The fingertip of a metal prosthetic thumb needs a soft, grippy face that also works a touchscreen. The wearer changes it by hand when it wears out.

It sits on a flat seat that starts about 13.5 mm wide at the heel and tapers to a rounded tip 13.6 mm further on. In the seat is a pocket, 7 mm across and 6.6 mm along, centred 4.8 mm from the heel edge and 2.8 mm deep. Over its deepest 1.2 mm the pocket is 0.8 mm wider on every side. At the heel edge the metal rises square from the seat, about 2.8 mm at the middle, and backs the pad's heel. Nothing else holds the pad.

It presses on objects with up to 176 N and may stand up to 8 mm off the seat. Oil, sweat, soap and rain are normal. Allow for 300 a year, plus spares.

Touchscreens need a conductive path, and hand fitting needs stretch. Carbon-filled silicone gives both, pressed in a mould that parts at the seat's plane.

A plug holds the pad. It is 7.2 × 6.8 mm, 0.1 mm larger than the pocket's mouth on each side, so it stays tight and keeps touching the metal. At its inner end a bead of 8.6 × 8.2 mm snaps into the wider part of the pocket. The same stretch lets the bead out of the mould.

Outside, the pad carries on the thumb's shape, 0.15 mm proud of the metal at the sides. Its middle swells into a pulp just under 6 mm thick, so that soft material meets an object first. The swelling fades toward the tip, which keeps the end slim for pressing small things. The heel is rounded to 2.6 mm, so an object sliding along the thumb doesn't catch it and peel the pad off.

The part in CadQuery (millimetres):

```python
"""Tip pad."""

from math import cos, radians, sin
import cadquery as cq

T_CUTTER_R = 3
DISTAL_L = 22.4
DISTAL = [  # z from the fingertip's hinge, half width, back, palm, squareness of back and palm
    (0, 7.5, -6.2, 8, 5, 4), (3, 7.5, -5.3, 8, 4.6, 3.6), (6, 7.4, -4.1, 7.8, 4.2, 3.2), (9, 7, -3, 7.3, 4, 3), (12, 6.6, -2.6, 6.7, 3.8, 2.8), (15, 6.3, -2.5, 6.1, 3.6, 2.6),
    (17.5, 5.9, -2.5, 5.4, 3.4, 2.5), (19.5, 5.3, -2.45, 4.5, 3.1, 2.4), (21, 4.3, -2.3, 3.2, 2.8, 2.3), (21.9, 2.9, -1.9, 1.7, 2.5, 2.2), (DISTAL_L, 1.1, -1.1, 0.2, 2.2, 2.2)]
PAD_START, PAD_LEAN, PLUG_AT, PLUG_SIZE, PLUG_BEAD = (4.4, 9.5), 19, 4.8, (7, 6.6, 2.8), (0.8, 1.2)
PAD_SWELL = [2.8, 2.8, 2.8, 2.8, 2.8, 2.4, 1.7, 1, 0.5, 0.2, 0]  # how far the pad's pulp swells, by row of DISTAL
PAD_HEEL = (6, 2.6)  # height of the pad over its seat, and the radius of its lower end


def polar(r, angle):
    return r * sin(radians(angle)), r * cos(radians(angle))


def segment(rows, grow=0.0, swells=None):
    """The smooth outside of a thumb segment, through rounded-square sections; swells raise the middle of its palm side, row by row."""
    wires = []
    for (z, half, back, palm, square_back, square_palm), swell in zip(rows, swells or [0] * len(rows)):
        points = []
        for k in range(32):
            x, y = polar(1, -k * 360 / 32)
            n = square_palm if y > 0 else square_back
            r = (abs(x) ** n + abs(y) ** n) ** (-1 / n)
            points.append(cq.Vector(r * x * (half + grow), (back + palm) / 2 + r * y * ((palm - back) / 2 + grow) + swell * max(y, 0) ** 3, z))
        wires.append(cq.Wire.assembleEdges([cq.Edge.makeSpline(points, periodic=True, parameters=list(range(33)))]))
    return cq.Solid.makeLoft(wires)


PAD_SEAT = cq.Location((0, *PAD_START), (1, 0, 0), PAD_LEAN - 90)  # z out of the pad's seat, -y toward the tip


def plug(grow):
    """The pad's plug and the bead that catches in its pocket, at the inner end of the plug."""
    (width, length, depth), (bead, high) = PLUG_SIZE, PLUG_BEAD
    inner_end = cq.Workplane("XY", origin=(0, -PLUG_AT, grow - depth))
    stem = (
        inner_end
        .box(width + 2 * grow, length + 2 * grow, depth - grow, centered=(True, True, False))
        .edges("|Z").fillet(2.7)
    )
    rim = (
        inner_end
        .box(width + 2 * bead, length + 2 * bead, high - grow, centered=(True, True, False))
        .edges("|Z").fillet(T_CUTTER_R + 0.1)
    )
    return stem.union(rim)


side_view = (
    cq.Workplane("YZ")
    .polyline([(-20, 0), (0, 0), (0, PAD_HEEL[0]), (-20, PAD_HEEL[0] + 3)]).close()
    .extrude(9, both=True)
    .faces(">Y").edges(">Z").fillet(PAD_HEEL[1])
)
pad = (
    cq.Workplane(obj=segment(DISTAL, 0.15, PAD_SWELL).moved(PAD_SEAT.inverse))
    .intersect(side_view)
    .union(plug(0.1))
)

result = pad
```
